On the 9.98 mm shaft of a small gearmotor, this toothed wheel drives a 34-tooth gear of module 1 and 20° pressure angle, 32 mm away between centres, with up to 7.2 N m at 200 rpm or less and in both directions. From the motor's mounting face the shaft reaches out 21 mm and has a 3 mm wide, 14 mm long key; the gear's teeth lie from 11 to 21 mm. The motor's centring boss stands 3 mm proud, and four screw heads occupy 7 to 11 mm at radii above 18.5 mm. It runs greased in a closed box, and 900 are wanted a year.

The centre distance fixes the tooth count: 2 × 32 / 1 − 34 = 30 teeth. The face is 10 mm wide, to match the gear. At 7.2 N m the teeth carry 480 N, which by the Lewis formula is 480 / (10 × 1 × 0.36) = 133 MPa. The roots of C45 teeth take that without hardening, but the flanks do not. With 511 N square to them and radii of 5.13 and 5.81 mm at the pitch point, they are pressed to √(0.175 × 206000 × 511 / 10 × (1 / 5.13 + 1 / 5.81)) = 820 MPa. Unhardened C45 endures about 550 MPa, so soft flanks would pit. The teeth are therefore induction-hardened, roots included, to at least 50 HRC, which is good for about 1000 MPa; hub and bore stay soft. The gear's teeth bear the same pressure, so its designer is asked to have them hardened to at least 50 HRC too.

A hub of 22 mm extends the part to 17 mm, toward the motor. It passes inside the ring of screw heads and stops 1 mm short of the centring boss. Being smaller than the 27.5 mm root circle, it also lets the hob run out freely.

The 10 mm bore has a 3 mm keyway for the torque. An M4 set screw in the hub only keeps the pinion from creeping along the shaft. The teeth are cut 0.08 mm thin for backlash.

The part in build123d (millimetres):

```python
"""Pinion. Its z starts at the shaft's free end, 21 mm from the motor's mounting face, and runs toward the motor."""

from math import acos, cos, degrees, radians, sin, tan
from build123d import *

SPUR_SET_SCREW = 4
PRESSURE_ANGLE = 20
SPUR_MODULE = 1
PINION_TEETH = 30
SPUR_BACKLASH = 0.08
SPUR_W = 10
SPUR_L = 17
SPUR_HUB_D = 22
SPUR_BORE = 10
SPUR_SCREW_Z = 13.5
SPUR_KEY = (3, 14)
SPUR_KEYWAY = 1.4
ALONG_X = Rot(0, 90, 0)
UP = (Align.CENTER, Align.CENTER, Align.MIN)
DOWN = (Align.CENTER, Align.CENTER, Align.MAX)


def polar(radius, angle):
    return radius * cos(radians(angle)), radius * sin(radians(angle))


def radial(angle, radius, z, offset=0):
    """A place on a wall whose z axis points outward."""
    return Rot(0, 0, angle) * Pos(radius, offset, z) * ALONG_X


def half_section(outline):
    with BuildSketch(Plane.XZ) as section:
        Polygon(*[(d / 2, z) for d, z in outline], align=None)
    return section.sketch


def involute_teeth(module, teeth, backlash):
    """The section of a spur gear, with a tooth on +x."""
    pitch_r = module * teeth / 2
    base_r = pitch_r * cos(radians(PRESSURE_ANGLE))
    root_r, tip_r = pitch_r - 1.25 * module, pitch_r + module

    def involute(r):
        angle = acos(min(base_r / r, 1))
        return degrees(tan(angle) - angle)

    def half_tooth(r):
        return 90 / teeth - degrees(backlash / 2 / pitch_r) + involute(pitch_r) - involute(r)

    radii = [root_r + (tip_r - root_r) * k / 5 for k in range(6)]
    with BuildSketch() as section:
        with BuildLine():
            for k in range(teeth):
                middle, following = 360 * k / teeth, 360 * (k + 1) / teeth
                rising = [polar(r, middle - half_tooth(r)) for r in radii]
                falling = [polar(r, middle + half_tooth(r)) for r in reversed(radii)]
                Spline(rising)
                RadiusArc(rising[-1], falling[0], -tip_r)
                Spline(falling)
                RadiusArc(falling[-1], polar(root_r, following - half_tooth(root_r)), -root_r)
        make_face()
    return section.sketch


def keyed_bore(bore, key_w, depth):
    with BuildSketch() as section:
        Circle(bore / 2)
        Rectangle(bore / 2 + depth, key_w, align=(Align.MIN, Align.CENTER))
    return section.sketch


def bore_outline(bore, length, lead=0.5):
    """A through bore with a lead-in at each end."""
    return [(bore + 2 * lead, 0), (bore, lead), (bore, length - lead), (bore + 2 * lead, length)]


SPUR_SCREW = radial(90, SPUR_HUB_D / 2, SPUR_SCREW_Z)
teeth = PINION_TEETH

with BuildPart() as gear:
    extrude(involute_teeth(SPUR_MODULE, teeth, SPUR_BACKLASH), SPUR_W)  # C45, teeth and roots induction-hardened to at least 50 HRC
    Cylinder(SPUR_HUB_D / 2, SPUR_L, align=UP)
    revolve(half_section([(0, 0), *bore_outline(SPUR_BORE, SPUR_L, 0.3), (0, SPUR_L)]), mode=Mode.SUBTRACT)
    extrude(keyed_bore(SPUR_BORE - 1, SPUR_KEY[0], SPUR_KEYWAY + 0.5), SPUR_L, mode=Mode.SUBTRACT)
    with Locations(SPUR_SCREW):
        Cylinder(SPUR_SET_SCREW / 2, SPUR_HUB_D / 2, align=DOWN, mode=Mode.SUBTRACT)

result = gear.part
```
